Rings of countersunk screws hold a robot arm's links together, and something must cover them.
- Each ring of screws lies in a groove of Ø113, 11.5 mm wide, beside a shoulder of Ø116. The cover should end up flush with the shoulder.
- The neighbouring part is up to Ø118. The cover has to wait there while the link is screwed up, then move over the screws.
- It must come off by hand for service and go back on.
- It keeps out dust and wiping water, and bears no load.
- Four per arm, 400 a year.

Something that passes over Ø118, sits in a Ø113 groove and needs no tool has to stretch, so the cover is a closed ring of moulded EPDM.

Its bore is 110.5, or 2.5 mm under the groove, and that stretch of 2 % holds it in place. A moulded ring of this size varies by about 0.7 mm either way, so the band is always 1.8 mm or more under the groove. With a bore only 0.6 mm under, some would come out at 113.1, lie loose and let wiping water under. The outside is 113.5 before the band is stretched on.

To wait on the Ø118 neighbour it stretches by 7.5 mm, or 7 %, which is easy by hand. The wall is 1.5 mm, the depth of the groove, so the band lies flush at Ø116.

It is 11.3 mm wide in an 11.5 mm groove. The stretch takes another 0.13 mm off its width, and the 0.16 mm then left at each edge keeps it from being pinched or bulging. With no split there is no end to lift and let dust in. The section is a plain rectangle, so the mould is simple and the band can go on either way round.

CAD program (CadQuery, mm):

```python
"""Large seam band."""

import cadquery as cq

BAND_T = 1.5
BAND_GRIP = 2.5  # the band is stretched onto its seat; its moulded bore varies by 0.7 either way

branch_d = 116
band = 11.5
groove_d = branch_d - 2 * BAND_T

result = (
    cq.Workplane("XY", origin=(0, 0, 0.1 - band))
    .circle((branch_d - BAND_GRIP) / 2)
    .circle((groove_d - BAND_GRIP) / 2)
    .extrude(band - 0.2)
)
```
